A drone's arms plug into its body, and over-centre latches pull each joint shut. You have the hand lever.

Distances are outward from the joint's face, then out from the arm's axis. The lever hangs on a 4 mm pin, at 25.8 and 34.3 when shut. A wire bail holds the pin's ends, with 20 mm between its wires, and pulls toward the body and 5° inward with 500 N. The lever pushes against an M5 set screw whose flat tip, 3.5 mm across, is at 10, 31.5. Shut, it must pass dead centre and come to rest on the collar's ear, whose top is at 44. It swings open 90°, until it meets the tube, whose surface is at 20. Half open, it lies on the collar's outer edge, at 20, 23.

A tongue on the body side, 6 mm wide and up to 56 high, has a hole at -7, 49. A sprung M6 catch in the lever must snap its 3 mm pin into that. Outdoors, gloved thumbs, 500 a year.

The lever is a flat profile with everything across it, so it is milled on its side from 6061 and the fork is opened with a disc cutter. It is 19.6 mm wide, which leaves 0.2 mm to each wire.

A rounded finger, 2 mm in radius, stands 14 mm from the pin. Shut, the line from pin to finger lies 4.5° past the bail's line of pull, so the 500 N holds the lever down on the ear. The tail ends 42 mm from the pin, which gives a thumb three times the finger's reach.

Round the pin the body has a 6.3 mm radius, so 4.2 mm of metal is left outside the hole. Bearing pressure there is only 500 / (4 x 19.6) = 6 MPa. The finger fares worse: it meets the screw's tip along 3.3 mm, where 500 N on a 2 mm radius of solid 6061 would make about 1,170 MPa, and 6061 starts to yield at about 500. It would dent and wear, and the latch would lose pull. So the finger's tip is a 4 x 18 mm dowel of hardened stainless steel, bonded into a half-round seat on the same centre. Steel on steel makes about 1,650 MPa, but at 450 HV it bears over 2,000. The set screw must be as hard, so I ask its designer for class 45H steel with a zinc-flake coat; a common stainless one would dent. The seat is 4.1 mm across, and the set screw takes up the 0.05 mm that the dowel can sink. Even if the dowel didn't spread the load beyond those 3.3 mm, it would press on the 6061 with only about 180 MPa. The seat is drilled through the solid nose, which is then milled off down to the hole's middle. The pull only presses the dowel into its seat, so the bond merely keeps it in an open lever. If the dowel were lost, the lever would shut without effort and without pull, and that latch must not fly. A heel with a 4 mm radius meets the tube at 90°.

The tail is forked by 6.6 mm to straddle the tongue. Each cheek is 6.5 mm thick and threaded M6, so the catch can go in from either side. A 9 mm hole crosses the body.

The part in CadQuery (millimetres):

```python
"""Latch lever. Drawn shut, on its collar. Its finger rolls up the anvil, which is the set screw's tip, and past dead centre, until its tail lies on the collar's ear."""

import math
import cadquery as cq

GLUE_GAP = 0.1
TUBE = 40
SOCKET_L = 14
EAR_W = 14
PLUG_EAR = 44
PLUG_EAR_L = 9
TONGUE_W = 6
TONGUE_TOP = 56
TONGUE_PLAY = 0.3
CATCH_AT = (-7, 49)
CATCH_THREAD = 6
ANVIL_TIP = PLUG_EAR_L + 1
WIRE_D, WIRE_PLAY, WIRE_BEND = 3, 0.2, 4.5
BAIL_H = 31
BAIL_W = EAR_W + 2 * WIRE_BEND
BAIL_PIVOT = -SOCKET_L + WIRE_D / 2 + WIRE_PLAY
LEVER_W = BAIL_W - WIRE_D - 2 * WIRE_PLAY
LEVER_PIN = 4
LEVER_T = 10
LEVER_KNEE = 19
LEVER_TAIL = -8.5
LEVER_WINDOW = (19, 42, 9)
FINGER_L = 14
FINGER_R = 2  # of the hardened dowel 4 x 18 that is bonded into the finger's tip
PAST_CENTRE = 4.5
HEEL_R = 4
HEEL_RISE = 30
LEVER_SWING = 90
BAIL_TILT, LEVER_BELLY = 5, 6.3  # the half-open lever lies with its belly on the collar's edge, which sets its finger on the anvil just as far below its seat as it then rolls up
FINGER_SLOPE = math.radians(BAIL_TILT + PAST_CENTRE)
LEVER_PIVOT = ANVIL_TIP + FINGER_R + FINGER_L * math.cos(FINGER_SLOPE)
BAIL_L = (LEVER_PIVOT - BAIL_PIVOT) / math.cos(math.radians(BAIL_TILT))
LEVER_PIVOT_H = BAIL_H + BAIL_L * math.sin(math.radians(BAIL_TILT))
FINGER_AT = (ANVIL_TIP + FINGER_R, LEVER_PIVOT_H - FINGER_L * math.sin(FINGER_SLOPE))
NOSE_SLOPE = math.radians(35)  # the dowel's seat opens this far below the way to the anvil, which leaves both its lips equally thick
HEEL_L = (LEVER_PIVOT_H - TUBE / 2 - HEEL_R) / math.sin(math.radians(LEVER_SWING - HEEL_RISE))


def belt(circles):
    """The lever-wide body inside a belt that is drawn anticlockwise round (x, z, radius) circles."""
    spans = []
    for (u0, v0, r0), (u1, v1, r1) in zip(circles, [*circles[1:], circles[0]]):
        normal = math.atan2(v1 - v0, u1 - u0) - math.acos((r0 - r1) / math.hypot(u1 - u0, v1 - v0))
        c, s = math.cos(normal), math.sin(normal)
        spans.append(((u0 + r0 * c, v0 + r0 * s), (u1 + r1 * c, v1 + r1 * s)))
    side = cq.Workplane("XZ").moveTo(*spans[0][0])
    for k, (_, end) in enumerate(spans):
        side = side.lineTo(*end).tangentArcPoint(spans[(k + 1) % len(spans)][0], relative=False)
    return side.close().extrude(LEVER_W / 2, both=True)


LEVER_FORK, FORK_END = TONGUE_W + 2 * TONGUE_PLAY, 1
LEVER_HOLES = [  # x, z, diameter
    (*FINGER_AT, 2 * FINGER_R + GLUE_GAP),
    (LEVER_PIVOT, LEVER_PIVOT_H, LEVER_PIN + GLUE_GAP),
    LEVER_WINDOW,
    (*CATCH_AT, CATCH_THREAD),
]

finger = (*FINGER_AT, FINGER_R)
heel = (
    LEVER_PIVOT + HEEL_L * math.cos(math.radians(HEEL_RISE)),
    LEVER_PIVOT_H + HEEL_L * math.sin(math.radians(HEEL_RISE)),
    HEEL_R,
)
knee, tail = ((x, PLUG_EAR + LEVER_T / 2, LEVER_T / 2) for x in (LEVER_KNEE, LEVER_TAIL))

# the inner corner between finger and tail is rounded
lever = (
    belt([finger, (LEVER_PIVOT, LEVER_PIVOT_H, LEVER_BELLY), heel, knee])
    .union(belt([tail, knee]))
    .edges("|Y")
    .edges(cq.selectors.NearestToPointSelector((FINGER_AT[0], 0, PLUG_EAR)))
    .fillet(3.3)
)

fork = (
    cq.Workplane("XY")
    .box(SOCKET_L + FORK_END, LEVER_FORK, TONGUE_TOP - BAIL_H, centered=(False, True, False))
    .translate((-SOCKET_L, 0, BAIL_H))
)
lever = lever.cut(fork)

nose = cq.Plane(
    origin=(FINGER_AT[0], 0, FINGER_AT[1]),
    xDir=(0, 1, 0),
    normal=(-math.cos(NOSE_SLOPE), 0, -math.sin(NOSE_SLOPE)),
)
lever = lever.cut(cq.Workplane(nose).rect(2 * LEVER_W, 4 * FINGER_R).extrude(2 * FINGER_R))  # leaves half of the dowel's hole as its seat

for x, z, d in LEVER_HOLES:
    lever = lever.cut(cq.Workplane("XZ").moveTo(x, z).circle(d / 2).extrude(LEVER_W, both=True))

result = lever
```
